Six hundred of these a year form the legs of a camera drone, each joining a hip fitting to the fitting on its skid. Both fittings have round seats of 15.1 mm bore, 36 mm deep at the hip and 25 mm at the skid, with their floors 254.5 mm apart, and one M3 bolt crosses each seat in the plane in which the leg bends, 30.5 mm from the hip seat's floor and 13 mm from the skid seat's floor. The leg stands 26.5° from upright and meets 121 N upward at the skid's axis, 8 mm beyond the lower floor, in a hard landing outdoors.

The worst section is the upper bolt hole, 232 mm from the skid's axis. The moment there is 121 x sin 26.5° x 232 mm = 12.5 N m, and the hole cuts the wall where bending stress is highest.

The seats fix the outside at 15 mm, so the wall is my choice. With an 11 mm bore, the section less the hole sees 77 MPa. A 13 mm bore would give 122 MPa, and a hole's edge can see two to three times that, which reaches the laminate's 300 MPa or so. I keep the 2 mm wall.

Rolled G10 tube is light and only needs sawing to 254.5 mm and drilling. Both 3.2 mm holes lie in one plane, at 30.5 and 241.5 mm from the top.

The model, in CadQuery:

```python
"""Leg tube, modelled upside down: its top, at the hip, is on z = 0, and z runs down the leg to the skid."""

import cadquery as cq

CLEAR = {2: 2.2, 2.5: 2.7, 3: 3.2}  # clearance drills
LEG_D = 15
LEG_L = 276.5
LEG_BORE = 11
LEG_SEAT = 14
LEG_BOLT = 44.5
TEE_SEAT = 8
TEE_BOLT = 21
LEG_TUBE_L = LEG_L - LEG_SEAT - TEE_SEAT

cross = [LEG_BOLT - LEG_SEAT, LEG_TUBE_L + TEE_SEAT - TEE_BOLT]

tube = cq.Workplane("XY").circle(LEG_D / 2).circle(LEG_BORE / 2).extrude(LEG_TUBE_L)
holes = (
    cq.Workplane("YZ")
    .pushPoints([(0, z) for z in cross])
    .circle(CLEAR[3] / 2)
    .extrude(LEG_D, both=True)
)

result = tube.cut(holes)
```
